A bicycle's 22.2 mm handlebar passes through a cast eye of 25.7 mm bore and 26 mm length. The eye is that wide only so that it can be threaded over the bar's bends, which have a 45 mm centreline radius. Something must then fill the gap so that bar and eye can be torch brazed together with 0.05 to 0.15 mm of brass at each face. It has to go on after the eye is in place, on a straight stretch of bar 117 mm long. The joint carries 500 N on one grip, 238 mm from its middle, and it is chromed afterwards. The yearly output is 30,000 bicycles.

A closed bush long enough to support the bar would meet the same bends as the eye and stick, so the filler is two half shells. They are laid on the straight part of the bar and pushed into the eye from the side. That makes 60,000 identical pieces a year.

Each is blanked from 1.5 mm DC01 strip and formed to an 11.2 mm inner radius. Along the arc this leaves 0.1 mm to the bar and 0.15 mm to the eye, which brass fills by itself. The arc spans 156 degrees and ends in 1.6 mm straights, because the last bit of a strip doesn't take the curve. At their tips the gap is 0.05 mm to the eye and 0.21 mm to the bar. That is 0.06 mm over the limit, which the last 0.5 mm of each edge exceeds, about 3% of the face. So the strip's edges must be struck to the curve before its middle is bent, until no more than 1 mm of each stays straight. The arc then spans 162 degrees, and the gap to the bar at the tips is √(11.2² + 1²) − 11.1 = 0.145 mm. Between the halves a slot of about 1.5 mm stays open, so they never butt before they seat.

The shells are 44 mm long and stand 9 mm out of the eye at each end. The bar's stiffness then changes in two steps, not all at the casting's edge.

The part in OpenSCAD (millimetres):

```openscad
// Bar sleeve.

$fn = 96;

EYE_D = 25.4;
BAR_SLEEVE_L = 44;
BAR_SLEEVE_T = 1.5;

// An arc of twice that angle, with a short straight at each end.
function half_shell(r, angle, leg) =
    let (
        c = cos(angle),
        s = sin(angle),
        x = r * c,
        y = r * s,
        n = ceil($fn * angle / 180)
    )
    concat(
        [[x - leg * s, y + leg * c]],
        [for (i = [0 : n]) let (a = angle * (1 - 2 * i / n)) [r * cos(a), r * sin(a)]],
        [[x - leg * s, -y - leg * c]]
    );

function reverse(points) = [for (i = [len(points) - 1 : -1 : 0]) points[i]];

// two of them fill the eye round the bar
r_out = EYE_D / 2;
r_in = r_out - BAR_SLEEVE_T;
inner = half_shell(r_in, 78, 1.6);
outer = half_shell(r_out, 78, 1.6);

linear_extrude(height = BAR_SLEEVE_L, center = true)
    polygon(concat(inner, reverse(outer)));
```
